Deposits land on every hot surface between the wafers of a deposition reactor. The inner part of its turning carrier disc needs a cover that is lifted off and cleaned.

Interfaces, from the disc's axis:
- Eight round wafer tables of 158 mm turn in openings of 160 mm, evenly spaced on a 424 mm circle
- The tables' tops stand 5 mm above the disc; gas must flow over cover and tables without a step
- A centre recess of 125 mm stays open
- Separate covers begin at 190.5 mm radius
- Two pins, 4 mm thick and 2.5 mm high, stand at 100 mm radius, opposite each other and midway between tables

Conditions: 1,200 °C, hydrogen, ammonia, chlorine, up to 60 rpm. Yearly need: 40.

The cover lies on a graphite disc and should grow with it, so it is graphite too, with a silicon carbide coat against ammonia and chlorine. Its scalloped outline is milled from 5 mm plate, the height that brings it level with the tables.

The outline is a 380 mm circle with eight bites of 160 mm, and a 130 mm bore that clears the centre recess. What remains is a star. Its points end at 190 mm radius, 0.5 mm short of the outer covers. There they are only about 2.7 mm wide, the weakest spot of the part, and need care in handling.

Two blind holes of 4.3 mm, 3 mm deep, take the pins from below. They leave room for the coat and keep the top unbroken. The pins only locate it; its own weight holds it down, so it lifts off without tools.

The model, in FreeCAD:

```python
"""Star cover, about the disc's axis; the disc's top, on which it lies, is at z = 203."""

import math

import FreeCAD as App
import Part
from FreeCAD import Vector

COVER_Z = 203
WAFER_PLANE = 208
SATELLITES = 8
PITCH_R = 212
RECESS_D = 160
CENTRE_RECESS_D = 130
COVER_SEAM_R = 190
STAR_PIN_R = 100
PIN_D = 4
PIN_OUT = 2.5
PIN_PLAY = 0.3


def polar(r, azimuth):
    return r * math.cos(math.radians(azimuth)), r * math.sin(math.radians(azimuth))


def circle_of(r, count, start=0):
    return [polar(r, start + 360 * k / count) for k in range(count)]


STAR_PINS = circle_of(STAR_PIN_R, 2, 180 / SATELLITES)


def disc(d, zs, at=(0, 0)):
    return Part.makeCylinder(d / 2, zs[1] - zs[0], Vector(at[0], at[1], zs[0]))


cover = disc(2 * COVER_SEAM_R, (COVER_Z, WAFER_PLANE))
cover = cover.cut(disc(CENTRE_RECESS_D, (COVER_Z, WAFER_PLANE)))
cover = cover.cut([disc(RECESS_D, (COVER_Z, WAFER_PLANE), p) for p in circle_of(PITCH_R, SATELLITES)])
cover = cover.cut([disc(PIN_D + PIN_PLAY, (COVER_Z, COVER_Z + PIN_OUT + 0.5), p) for p in STAR_PINS])

result = cover
Part.show(result)
```
